A strap 16 mm wide takes 600 W at 13.56 MHz from a matcher to a plasma head's feed rod, and this part surrounds it and returns the current. With the rod's axis at x = y = 0 and the head's flat top, 44 mm wide, at z = 0, the strap runs at z = 16 mm to the matcher's post at y = 70 mm; a carriage lies above at z = 42 mm with screw holes at (-14, -28) and (-14, 94), the second hidden under the matcher, the head has an M4 thread at (-14, -28), a gas fitting begins at y = 122 mm, and a flat cover at x = 22 mm has screws at y = -28 and 94 mm, z = 21 mm. For service the cover comes off, and the head drops 10 mm and leaves toward +x while this part stays on the carriage; 60 are needed a year.

The current returns through the joints, so the part has to touch both head and carriage with bare metal. I mill it from 6061 and leave it uncoated, as anodising would insulate it. The head's top and the carriage are anodised, though, and their film would insulate both joints. So I ask their designers to mask both from the anodising where this part sits, over 44 × 134 mm from y = -34 to 100 mm. The carriage's top needs the same under the matcher, over 120 × 200 mm from y = 30 to 230 mm, because the current goes on there. At 42 mm high it fills the space between them, and at 44 mm wide it matches the head's top.

In plan it is a C, open toward +x. When the head has dropped 10 mm, the feed rod still stands 6 mm inside, and a wall on that side would stop it from leaving. The open side also gives access to the strap.

The cavity is 39 × 110 mm, which keeps the strap 9 mm from the back wall and at least 10 mm from the ends. The back wall is 5 mm thick; the ends are 12 mm, to hold the M4 screws. The front bolt passes right through into the head and clamps all three parts. The rear one ends in a thread in the shield, because its head can't be reached under the matcher.

The part in build123d (millimetres):

```python
"""RF shield. Surrounds the strap and carries the RF return from head to matcher.

The front bolt clamps it between the carriage and the distributor, which is the head's top. The rear one, under the matcher, only holds it to the carriage, where it stays.
It is uncoated, and carriage and distributor have to be masked from anodising where it sits."""

from build123d import *

CLEAR = {3: 3.4, 4: 4.5, 5: 5.5, 6: 6.6, 8: 9}  # clearance holes
PITCH = {3: 0.5, 4: 0.7, 5: 0.8, 6: 1, 8: 1.25, 16: 2}
RUN_OUT = 3
HEAD_H = 74
WALL_TOP = 54
DISTRIBUTOR_W = 44
HANGER_H = 62
SHIELD_YS, SHIELD_END, SHIELD_WALL, SHIELD_H = (-34, 100), 12, 5, WALL_TOP + HANGER_H - HEAD_H
SHIELD_SCREW_YS = (SHIELD_YS[0] + SHIELD_END / 2, SHIELD_YS[1] - SHIELD_END / 2)
SHIELD_BOLTS = [(-14, y) for y in SHIELD_SCREW_YS]
X, Y, Z = Vector(1, 0, 0), Vector(0, 1, 0), Vector(0, 0, 1)
UP = (Align.CENTER, Align.CENTER, Align.MIN)
CUT = Mode.SUBTRACT


def at(point, out=Z, across=None):
    """A place whose z points along out. On an upright face its y points up."""
    out = Vector(out).normalized()
    if across is None:
        across = X if abs(out.Z) > 0.999 else Z.cross(out)
    return Plane(Vector(point), Vector(across), out).location


def block(xs, ys, zs, mode=Mode.ADD):
    with Locations((min(xs), min(ys), min(zs))):
        Box(*(abs(b - a) for a, b in (xs, ys, zs)), align=(Align.MIN,) * 3, mode=mode)


def bosses(points, way, d, long, mode=Mode.ADD):
    with Locations(*[at(p, way) for p in points]):
        Cylinder(d / 2, long, align=UP, mode=mode)


def holes(points, way, d, deep):
    bosses(points, way, d, deep, CUT)


def core_drill(size, pitch):
    return round(size - pitch + 0.01, 1)


def tapped_holes(points, way, size, deep, pitch=None):
    """Blind threads, with the core hole that runs on under them."""
    pitch = pitch or PITCH[size]
    holes(points, way, size, deep)
    holes(points, way, core_drill(size, pitch), deep + RUN_OUT * pitch)


def outline(points):
    """A sketch through (x, y) or (x, y, corner radius)."""
    if sum(a[0] * b[1] - a[1] * b[0] for a, b in zip(points, points[1:] + points[:1])) < 0:
        points = points[::-1]
    with BuildSketch() as sketch:
        Polygon(*[p[:2] for p in points], align=None)
        for x, y, radius in [p for p in points if len(p) == 3]:
            fillet(sketch.vertices().sort_by_distance((x, y, 0))[0], radius)
    return sketch.sketch


def prism(sketch, axis, ends, mode=Mode.ADD):
    """Extrudes a sketch between two coordinates: along "x" it lies in y, z; along "y" in x, z; along "z" in x, y."""
    plane, way = {"x": (Plane.YZ, X), "y": (Plane.XZ, Y), "z": (Plane.XY, Z)}[axis]
    extrude(Pos(way * min(ends)) * (plane * sketch), amount=abs(ends[1] - ends[0]), dir=way, mode=mode)


side, (front, rear) = DISTRIBUTOR_W / 2, SHIELD_YS
with BuildPart() as shield:
    block((-side, side), SHIELD_YS, (0, SHIELD_H))
    prism(outline([(SHIELD_WALL - side, front + SHIELD_END, 9), (side, front + SHIELD_END), (side, rear - SHIELD_END),
                   (SHIELD_WALL - side, rear - SHIELD_END, 9)]), "z", (0, SHIELD_H), CUT)
    holes(SHIELD_BOLTS[:1], Z, CLEAR[4], SHIELD_H)
    tapped_holes([(*SHIELD_BOLTS[1], SHIELD_H)], -Z, 4, 11)
    tapped_holes([(side, y, SHIELD_H / 2) for y in SHIELD_SCREW_YS], -X, 4, 9)

result = shield.part
```
